Design the underside of a quadcopter's motor mount, which passes 42 N of thrust from three posts into two arm trusses and still lets a mechanic reach the motor's screws from below. All positions are from the motor's axis, x outward along the arm: M3 posts at (-22, 0) and (16, ±16), truss tabs 6.4 x 4 mm at (-19.3, ±8.0) converging outward at 16 degrees each, and, on the motor plate 10 mm above, four M3 screws with 5.7 mm heads on a 19 mm circle, turned 25 degrees one way or the other depending on the arm. A soft bumper grips the outer edge, and 1,200 identical pieces are made a year.

Access decides the shape. A 21 mm square window with 6 mm corners opens the middle, but the screw heads would catch its edge. Scallops of 6.2 mm at both +25 and -25 degrees therefore let a 5.7 mm head go straight up, whichever way the motor is turned. One piece then serves every arm.

What remains is a frame of 2 mm phenolic laminate, with about 5 mm of sheet between the scallops and the outer edge or the truss slots, and 2.4 mm outside the corner screw holes. At full thrust the stress is estimated at 42 MPa, against about 50 MPa for the sheet. That is a thin margin, to be settled by a load test.

The slots are 6.5 x 4.1 mm with relieved corners. The outer edge is a plain routed profile that the bumper can snap over.

The part in FreeCAD (millimetres):

```python
"""Lower motor plate."""

import math
import FreeCAD as App
import Part
from FreeCAD import Vector

TRUSS_T = 4
MOTOR_T = 2
M3_HOLE = 3.2
ARM_LENGTH, ROOT_SPACING, TRUSS_ANGLE = 138, 84, 16
TIP_SLOT = 6.5
TAB_PLAY = 0.1
RELIEF_D, RELIEF_INSET = 1, (0.45, 0.15)  # drilled in a slot's corners, toward its sides, so that its ends keep 3.4 to bear on
TIP_TAB = 123.5
MOTOR_PLATE = [(-30, 0, 2), (-25.2, 16.8, 2), (-11, 15.6, 90), (21.3, 21, 4), (16.2, 0, 60)]
MOTOR_PCD = 19
MOTOR_CLOCKING = 25
INNER_POST, CORNER_POST = (-22, 0), (16, 16)
DRIVER_WINDOW, DRIVER_WINDOW_R = 21, 6  # its corners
DRIVER_HOLE = 6.2  # scallops that pass a motor screw's head straight up before the bumper goes on
Z = Vector(0, 0, 1)
ARM_ROOTS = [
    App.Placement(Vector(-ARM_LENGTH, side * ROOT_SPACING / 2, 0), App.Rotation(Z, -side * TRUSS_ANGLE))
    for side in (1, -1)
]
TIP_POSTS = [INNER_POST, CORNER_POST, (CORNER_POST[0], -CORNER_POST[1])]


def rounded(corners):
    """A polygon whose corners are (x, y, radius)."""
    points = [Vector(x, y, 0) for x, y, r in corners]
    arcs = []
    for i, (x, y, radius) in enumerate(corners):
        corner = points[i]
        back = (points[i - 1] - corner).normalize()
        ahead = (points[(i + 1) % len(points)] - corner).normalize()
        half_angle = back.getAngle(ahead) / 2
        setback = radius / math.tan(half_angle)
        inward = (back + ahead).normalize()
        arcs.append((
            corner + back * setback,
            corner + inward * (radius / math.sin(half_angle) - radius),
            corner + ahead * setback,
        ))
    edges = []
    for i, (start, middle, end) in enumerate(arcs):
        edges.append(Part.Arc(start, middle, end).toShape())
        edges.append(Part.LineSegment(end, arcs[(i + 1) % len(arcs)][0]).toShape())
    return Part.Face(Part.Wire(edges))


def symmetric(half):
    """The whole outline from one half, whose first and last corner lie on the line of symmetry."""
    other = [(x, -y, r) for x, y, r in half[-2:0:-1]]
    return rounded(half + other)


def tab_slot(length):
    width = TRUSS_T + TAB_PLAY
    slot = Part.makeBox(length, width, MOTOR_T, Vector(-length / 2, -width / 2, 0))
    x, y = length / 2 - RELIEF_INSET[0], width / 2 - RELIEF_INSET[1]
    reliefs = [Part.makeCylinder(RELIEF_D / 2, MOTOR_T, Vector(-x, side * y, 0)) for side in (1, -1)]
    reliefs += [relief.rotated(Vector(0, 0, 0), Z, 180) for relief in reliefs]
    return slot.multiFuse(reliefs).removeSplitter()


def motor_blank():
    """What the upper and the lower motor plate share."""
    blank = symmetric(MOTOR_PLATE).extrude(Vector(0, 0, MOTOR_T))
    slot = tab_slot(TIP_SLOT)
    for root in ARM_ROOTS:
        tip = root * App.Placement(Vector(TIP_TAB, 0, 0), App.Rotation())
        blank = blank.cut(slot.transformed(tip.toMatrix()))
    for x, y in TIP_POSTS:
        blank = blank.cut(Part.makeCylinder(M3_HOLE / 2, MOTOR_T, Vector(x, y, 0)))
    return blank


def make_lower_motor_plate():
    """Its scallops suit the upper plate either way up."""
    half = DRIVER_WINDOW / 2
    window = rounded([(x, y, DRIVER_WINDOW_R) for x, y in ((-half, -half), (half, -half), (half, half), (-half, half))])
    opening = window.extrude(Vector(0, 0, MOTOR_T))
    scallop = Part.makeCylinder(DRIVER_HOLE / 2, MOTOR_T, Vector(-MOTOR_PCD / 2, 0, 0))
    scallops = [
        scallop.rotated(Vector(0, 0, 0), Z, clocking + 90 * i)
        for clocking in (MOTOR_CLOCKING, -MOTOR_CLOCKING)
        for i in range(4)
    ]
    opening = opening.multiFuse(scallops).removeSplitter()
    return motor_blank().cut(opening).removeSplitter()


result = make_lower_motor_plate()
Part.show(result)
```
